Where an axle ends inside its bearing housing, the housing has to be closed. The cover keeps grease in and scale out, and it also limits the bearing's endwise travel.

- Datum: the housing's outer face.
- Housing bore: 160 mm. A located bearing, with its ring, ends 22.5 mm inside the face and needs 0.2 mm of end play.
- The axle's end carries a 108 mm disc and a bolt head that stands 2.4 mm out of the face. It can move out by another 2.5 mm.
- Four M10 screws on a 184 mm circle.
- The wheel's side thrust, up to 7.5 kN, may come through the bearing's outer ring.
- 360 a year.

The cover is a shallow cup: a spigot that reaches in to the bearing, and a floor that stays clear of the bolt head. It is turned from a sawn S235 disc and drilled, since a plain round shape at this number needs no casting.

The spigot is 22.3 mm long, which leaves the 0.2 mm of play. Its ring is 8 mm thick, from 144 to 159.9 mm, so it presses on the bearing's outer ring only, and the 108 mm disc turns freely inside it.

The hollow goes 6 mm past the housing's face. That clears the bolt head by 3.6 mm, and by 1.1 mm when the axle has moved fully out. A 6 mm floor remains in a flange of 12 mm.

The flange is 208 mm across, enough for the 11 mm screw holes with 6.5 mm of edge. Side thrust puts under 2 kN on each screw.

The model, in OpenSCAD:

```openscad
// Blind cover.

$fn = 360;

WHEEL_BEARING = [90, 160, 40];  // 22218
FLOAT = 2.5;
HOUSING_W = 90;
COVER_D = 208;
COVER_T = 12;
COVER_PCD = 184;
COVER_BORE = 144;
COVER_SINK = 6;
END_FLOAT = 0.2;
CLEAR_10 = 11;  // clearance hole for M10
edge = 1;
eps = 0.1;

HOUSING_SHOULDER = -WHEEL_BEARING[2] / 2 - FLOAT;
COVER_SPIGOT = HOUSING_W / 2 + HOUSING_SHOULDER - END_FLOAT;
SPIGOT_D = WHEEL_BEARING[1] - 0.1;

// Points [radius, z], each outer corner chamfered
COVER = [
    [SPIGOT_D / 2 - edge, -COVER_SPIGOT],
    [SPIGOT_D / 2, -COVER_SPIGOT + edge],
    [SPIGOT_D / 2, 0],
    [COVER_D / 2 - edge, 0],
    [COVER_D / 2, edge],
    [COVER_D / 2, COVER_T - edge],
    [COVER_D / 2 - edge, COVER_T],
];
BLIND_BORE = [
    [0, COVER_T],
    [0, COVER_SINK],
    [COVER_BORE / 2, COVER_SINK],
    [COVER_BORE / 2, -COVER_SPIGOT + edge],
    [COVER_BORE / 2 + edge, -COVER_SPIGOT],
];

module bolt_circle(pcd, count, first = 0) {
    for (k = [0 : count - 1])
        rotate([0, 0, first + k * 360 / count])
            translate([pcd / 2, 0, 0])
                children();
}

difference() {
    rotate_extrude()
        polygon(concat(COVER, BLIND_BORE));
    bolt_circle(COVER_PCD, 4, 45)
        translate([0, 0, -eps])
            cylinder(d = CLEAR_10, h = COVER_T + 2 * eps, $fn = 96);
}
```
